- Inside a robot's forearm, this part supports two shafts joined by a belt, which carries up to 385 N at the peak and pulls them together.
- Datum: the main shaft's axis; u up, v to the left. x runs forward from the elbow axis.
- Main shaft: ball bearing 45 x 58 x 7 at u = 0.
- Second shaft: ball bearing 15 x 32 x 9 at u = -187.5. It slides in from behind.
- Support: two posts, 20 mm outside, come from the rear at u = ±90, v = -10. An M10 screw passes through each.
- The pulleys' hubs are behind x = -46.
- In front, a 46 mm pinion hub crosses and reaches back to x = -23.
- To the right, a reducer begins at v = -40.
- The housing's floor is at about u = -224.
- Number a year: 1,200.

Both bearings go into one plate, so most of the belt's pull closes inside it and the 187.5 mm between the shafts can't open or shrink. Separate brackets would pass that pull through their screws.

The plate is 14 mm of 6061-T6 between x = -44 and -30. That leaves 7 mm to the pinion hub and still gives the 9 mm bearing a shoulder. Its sides reach v = ±38 round the large bearing, which leaves 9 mm of wall and 2 mm to the reducer. From there it narrows toward the small bearing, where at least 8 mm of wall remains.

Both bearing seats and the posts' 3 mm deep recesses open to the rear. They are milled in one set-up, so their positions agree. The recesses locate the posts, and the M10 threads run through the plate. Milling from plate suits 1,200 a year, since the outline is flat and only the bores are precise.

CAD program (CadQuery, mm):

```python
"""Bearing bridge. Here x is the brief's u and y its v; z = 0 is the front face, at the brief's x = -30, and z runs to the rear."""

import cadquery as cq

LEAD = 0.8  # lead-in chamfers
TIGHT = 0.012
# bearings: bore, outside, width
B6002 = (15, 32, 9)
B6809 = (45, 58, 7)
MOTOR_PITCH = 187.5
BRIDGE_T = 14
POST_Z = 90
POST_Y = -10
POST_D = 20
POST_SUNK = 3


def outline(points):
    """A closed sketch; a third number rounds that corner."""
    corners = [p[:2] for p in points]
    sketch = cq.Sketch().polygon(corners + corners[:1])
    for p in points:
        if len(p) > 2:
            sketch = sketch.vertices(cq.selectors.NearestToPointSelector((*p[:2], 0))).fillet(p[2]).reset()
    return sketch


POST_SCREWS = [(u, POST_Y) for u in (-POST_Z, POST_Z)]
BRIDGE_OUTLINE = [(POST_Z + 17, 17, 12), (28, 38, 30), (-28, 38, 30), (-MOTOR_PITCH - 24, 22, 18), (-MOTOR_PITCH - 24, -22, 18), (-28, -38, 30), (28, -38, 30), (POST_Z + 17, POST_Y - 17, 12)]

bridge = cq.Workplane("XY").placeSketch(outline(BRIDGE_OUTLINE)).extrude(BRIDGE_T)

# bearing seats
for u, (_, outside, width) in ((0, B6809), (-MOTOR_PITCH, B6002)):
    bridge = (
        bridge.faces(">Z").workplane(origin=(u, 0, BRIDGE_T))
        .cboreHole(outside - 4, outside - TIGHT, width)
    )
bridge = bridge.faces(">Z").edges("%CIRCLE").filter(lambda e: e.IsClosed()).chamfer(LEAD)

# sunk posts and their M10 screws
bridge = (
    bridge.faces(">Z").workplane(origin=(0, 0, BRIDGE_T))
    .pushPoints(POST_SCREWS)
    .cboreHole(10, POST_D, POST_SUNK)
)

result = bridge
```
